In a motor's holding brake, this is the piece that moves: springs press it on the friction disc, and a magnet pulls it off by 0.15 mm.

Datum: the magnet's face, on the shaft's axis. The magnet's inner pole spans radii 20.5 to 29.5 mm, the outer one 42.5 to 53.75 mm. Six springs, 8 mm across and 127 N each, push from that side at radius 48 mm, at 15° and every 60° on. The disc's lining, on the far side, lies 6 mm from the magnet's face and spans radii 39 to 45 mm. A 0.05 mm film on the magnet's inner pole keeps the piece from sticking.

Three fixed posts, 8 mm across, stand at radius 49.5 mm at 45°, 165° and 285°; they must guide the piece and stop it turning under 14.4 N m. At 105°, 225° and 345°, same radius, screw heads on 7.6 mm washers stand 4.9 mm out of the magnet's face. The housing leaves 57 mm of radius, and a 40 mm bearing passes through the middle at assembly. 12,000 a year.

It has to carry flux and lie flat across a very small gap. I blank it from 6 mm S235 strip, bore, rim and notches in one stroke, and grind both faces to 5.8 mm.

The ring spans radii 20.5 to 54 mm, so it covers both poles and the springs, and the 41 mm bore clears the bearing. Where the flux turns from the inner pole into the ring, the section is 2π × 29.5 × 5.8 = 1,075 mm². That is less than the pole's 1,410 mm², so the ring saturates first and limits the pull. At 1.6 T it still carries 1.72 mWb, and with that the inner pole alone pulls 0.00172² / (2 × 4π × 10⁻⁷ × 0.00141) = 835 N. The springs push with 6 × 127 = 762 N, so 5.8 mm is enough.

Six equal notches, 8.15 mm wide, open to the rim. Three slide on the posts with 0.15 mm of play and take about 97 N each from the torque. The other three clear the screw heads and washers, which would otherwise hold the ring off the magnet. The notches end at 45.4 mm radius, just outside the lining, so the lining is backed all round.

CAD program (build123d, mm):

```python
"""Brake armature.

z = 0 is the face on the friction disc; the magnet's face, the brief's datum, lies at z = 6 with the brake on.
"""

from build123d import *

BRAKE_R = 54
BRAKE_BORE_R = 20.5
BRAKE_SCREW_R = 49.5
FIXING_ANGLE = 105
ARMATURE_THICK = 5.8
PLATE_R = 56
BRAKE_NOTCH = 8.15


def annulus(inner, outer):
    with BuildSketch() as sketch:
        Circle(outer)
        Circle(inner, mode=Mode.SUBTRACT)
    return sketch.sketch


def brake_notches(count):
    with BuildSketch() as notches:
        with PolarLocations(PLATE_R, count, FIXING_ANGLE):
            SlotCenterToCenter(2 * (PLATE_R - BRAKE_SCREW_R), BRAKE_NOTCH)
    return notches.sketch


with BuildPart() as armature:
    extrude(annulus(BRAKE_BORE_R, BRAKE_R), ARMATURE_THICK)
    extrude(brake_notches(6), ARMATURE_THICK, mode=Mode.SUBTRACT)

result = armature.part
```
